- Holds a bar-code reader over a plate tower so that it reads the end of the top plate.
- Datum: top front edge of the housing; y back, z up, in mm.
- Housing: M4 threads in front at x ±13.5, z −17. Its top ends at y 65.
- Label: on an upright face at y 74, about z −5. The reader must be settable upward by 4 mm.
- Reader: 60 wide, 22 deep, 66 high, M3 threads 30 apart, 13 above its foot. The beam leaves its back 1.5 above the foot, 50° down from square; range 35 to 150.
- A 4 mm ball-end key, leaning back 12°, must reach a socket at y 41, z −5.
- An accidental push of 100 N on the reader's top must not bend it.
- 150 a year.

The reader's beam leaves at 50°, steep for a label. Leaning the reader forward by 14° brings it to 36°, and it still clears the housing's back edge by 2 mm.

So the bracket is a strip with two bends: a flange down the front, a 39 mm shelf over the top, and a riser bent past square. I laser-cut it from 3.42 mm S235, fold it and powder coat it. The riser's rounded outer bend just lets the key by.

The beam has to pass the riser, through a slot 28 × 10.5 mm. Beside it 24 mm of the 52 mm width is left, and this is the weakest section: 100 N × 70.5 mm / 46.8 mm³ = 151 MPa, under the 235 MPa yield. A 2.5 mm sheet would see 282 MPa and bend.

Two slots in the flange, 16.5 mm long, let the reader rise by 5 mm. They end well below the bend.

CAD program (FreeCAD, mm):

```python
"""Head bracket. A slotted flange on the housing's front, a shelf over its top, and a riser with a slot for the reader's beam.
The origin is 7 mm above the housing's top front edge; HEIGHT, HEAD_Z and HEAD_SLOT_Z are measured from the housing's foot."""

import FreeCAD as App
import Part
from FreeCAD import Vector
from math import cos, radians, sin, tan

HEIGHT = 1050
HEAD_W, HEAD_T, HEAD_DROP, HEAD_RUN, HEAD_RISE, HEAD_LEAN = 52, 3.42, 35, 39, 39, 14
HEAD_Z = HEIGHT + 7
HEAD_SCREW_X = 13.5
HEAD_SLOT, HEAD_SLOT_Z = (16.5, 4.5), 1034.25
READER_SCREW_X, READER_SCREW_UP = 15, 29
READER_SCREW_D = 3.4
BEAM_SLOT, BEAM_SLOT_UP = (28, 10.5, 2), 16.75
SIDES = (-1, 1)
OVER = 1                                    # how far the cutters stand out of the sheet


def rounded(corners):
    """A face on the YZ plane from corners (y, z, radius)."""
    points = [Vector(0, c[0], c[1]) for c in corners]
    edges, bends = [], []
    for i, corner in enumerate(points):
        radius = corners[i][2]
        if not radius:
            bends.append((corner, None, corner))
            continue
        back = (points[i - 1] - corner).normalize()
        on = (points[(i + 1) % len(points)] - corner).normalize()
        half = back.getAngle(on) / 2
        reach = radius / tan(half)
        middle = corner + (back + on).normalize() * (radius / sin(half) - radius)
        bends.append((corner + back * reach, middle, corner + on * reach))
    for i, (start, middle, end) in enumerate(bends):
        edges.append(Part.LineSegment(bends[i - 1][2], start).toShape())
        if middle:
            edges.append(Part.Arc(start, middle, end).toShape())
    return Part.Face(Part.Wire(edges))


def upright_slot(x, z, length, width):
    """A cutter for an upright slot through the flange, centred on (x, z)."""
    r = width / 2
    h = length / 2 - r
    front = OVER
    a, b = Vector(x - r, front, z - h), Vector(x + r, front, z - h)
    c, d = Vector(x + r, front, z + h), Vector(x - r, front, z + h)
    wire = Part.Wire([
        Part.Arc(a, Vector(x, front, z - h - r), b).toShape(),
        Part.LineSegment(b, c).toShape(),
        Part.Arc(c, Vector(x, front, z + h + r), d).toShape(),
        Part.LineSegment(d, a).toShape(),
    ])
    return Part.Face(wire).extrude(Vector(0, -HEAD_T - 2 * OVER, 0))


# the foot of the riser's front face, in the head bracket
RISER = App.Placement(Vector(0, HEAD_RUN, 0), App.Rotation(Vector(1, 0, 0), HEAD_LEAN))

t, lean = HEAD_T, radians(HEAD_LEAN)
y, z = HEAD_RUN - HEAD_RISE * sin(lean), HEAD_RISE * cos(lean)
heel = HEAD_RUN + t * tan(radians(45 + HEAD_LEAN / 2))

profile = rounded([(-t, -HEAD_DROP, 0), (0, -HEAD_DROP, 0), (0, -t, t), (heel, -t, 2 * t),
                   (y + t * cos(lean), z + t * sin(lean), 0), (y, z, 0), (HEAD_RUN, 0, t), (-t, 0, 2 * t)])
bracket = profile.translated(Vector(-HEAD_W / 2, 0, 0)).extrude(Vector(HEAD_W, 0, 0))

# the flange's lower corners
corners = [e for e in bracket.Edges
           if abs(e.CenterOfMass.z + HEAD_DROP) < 1e-4 and abs(abs(e.CenterOfMass.x) - HEAD_W / 2) < 1e-4]
bracket = bracket.makeFillet(3, corners)

cutters = [upright_slot(s * HEAD_SCREW_X, HEAD_SLOT_Z - HEAD_Z, *HEAD_SLOT) for s in SIDES]

# the beam's slot and the reader's screw holes, drawn on the upright riser and leant with it
through = t + 2 * OVER
beam_w, beam_h, beam_r = BEAM_SLOT
beam = Part.makeBox(beam_w, through, beam_h, Vector(-beam_w / 2, -OVER, BEAM_SLOT_UP - beam_h / 2))
beam = beam.makeFillet(beam_r, [e for e in beam.Edges if abs(e.Length - through) < 1e-4])
cutters.append(beam.transformed(RISER.toMatrix()))
for s in SIDES:
    hole = Part.makeCylinder(READER_SCREW_D / 2, through,
                             Vector(s * READER_SCREW_X, -OVER, READER_SCREW_UP), Vector(0, 1, 0))
    cutters.append(hole.transformed(RISER.toMatrix()))

for cutter in cutters:
    bracket = bracket.cut(cutter)

result = bracket.removeSplitter()
Part.show(result)
```
